- Job: the floor that people walk on in an air shower booth. It also ties the booth's two side bases together.
- Datum: room floor, middle of the passage.
- Side bases: faces 910 apart, 45 high. Each has four M6 threads at height 22.5, at 190 and 380 either way along the passage.
- Doors: at each end a rubber seal, 9 wide and 883 long, sticks to an upright face 580 from the middle, at heights 30 to 39.
- Below: six crosswise supports, each touching along two edges 90 apart, are welded on at 95, 285 and 475 either way.
- Walking surface: 45 high, level with the side bases.
- Load: 1500 N on a sole of 250 x 100.
- Wiped daily with detergent or alcohol.
- 300 a year.

The floor must be smooth, washable and flush with its neighbours, and its ends must double as sealing faces. One folded pan does all three: 304 sheet, 1.5 thick, laser cut, with four walls turned down 45.

It measures 910 x 1160, so its end walls stand at 580. The bend's outside radius is 4.5, which leaves those walls flat up to 40.5. The seal's upper edge at 39 stays on the flat.

The widest gap between supports is 190 - 90 = 100. With the sole lying across the passage, a strip 250 wide sees 1500 x 100 / 8 = 18,750 N mm. Divided by 94 mm³ that is 200 MPa, below the 230 yield, even without help from the neighbouring spans.

The side holes are 9 for M6, because the pattern is reached across bends and welded bases. At the corners the walls close to 0.2, below small reliefs at the bends. Both are welded up, so that no water gets under the floor there.

CAD program (FreeCAD, mm):

```python
"""Floor pan. It ends behind the doors, which seal on its end faces."""

import FreeCAD as App
import Part
from FreeCAD import Vector

WIDTH = 1560
DEPTH = 1250
CAB_W = 325
BASE_H = 45
T, BEND_R = 1.5, 3  # sheet and inside bend radius
SEAM = 0.2  # fit-up gap of welded corners
DOORWAY = WIDTH - 2 * CAB_W
FRONT = -DEPTH / 2
WIDE = {5: 6.5, 6: 9}  # clearance holes of patterns that cross bends and welds
TIE_Y = (-380, -190, 190, 380)  # bolts between the three parts of base and roof
SEAL_SET = 5
DOOR_T = 40
STOP_FACE = FRONT + DOOR_T + SEAL_SET
X, Z = Vector(1, 0, 0), Vector(0, 0, 1)


def about(size, centre=0):
    return (centre - size / 2, centre + size / 2)


def block(x, y, z):
    return Part.makeBox(x[1] - x[0], y[1] - y[0], z[1] - z[0], Vector(x[0], y[0], z[0]))


def drill(shape, points, way, d, depth):
    return shape.cut([Part.makeCylinder(d / 2, depth, p, way) for p in points])


def rounded(x, y, z, r):
    """A block with its two bottom edges along y rounded."""
    body = block(x, y, z)
    mid_y = (y[0] + y[1]) / 2
    edges = [e for e in body.Edges
             if abs(e.CenterOfMass.z - z[0]) < 1e-6 and abs(e.CenterOfMass.y - mid_y) < 1e-6]
    return body.makeFillet(r, edges)


def folded(size, run, height, t=T, r=BEND_R):
    """A sheet bent up at both sides, its bends along y and its floor on z = 0."""
    outer = rounded(about(size), about(run), (0, height), r + t)
    inner = rounded(about(size - 2 * t), about(run), (t, height), r)
    return outer.cut(inner)


def pan(width, depth, height, t=T, r=BEND_R):
    """A folded pan with closed corners, its floor on z = 0."""
    bend = r + t
    parts = [
        folded(depth, width - 2 * bend, height, t, r).rotated(Vector(0, 0, 0), Z, 90),
        folded(width, depth - 2 * bend, height, t, r),
    ]
    for s in (-1, 1):
        parts.append(block(about(t, s * (width - t) / 2), about(depth - 2 * (t + SEAM)), (bend, height)))
        parts.append(block(about(width), about(t, s * (depth - t) / 2), (bend, height)))
    return parts[0].multiFuse(parts[1:]).removeSplitter()


part = pan(DOORWAY, -2 * STOP_FACE, BASE_H)
part = part.rotated(Vector(0, 0, 0), X, 180).translated(Vector(0, 0, BASE_H))
part = drill(part, [Vector(-DOORWAY / 2, y, BASE_H / 2) for y in TIE_Y], X, WIDE[6], DOORWAY)

result = part
Part.show(result)
```
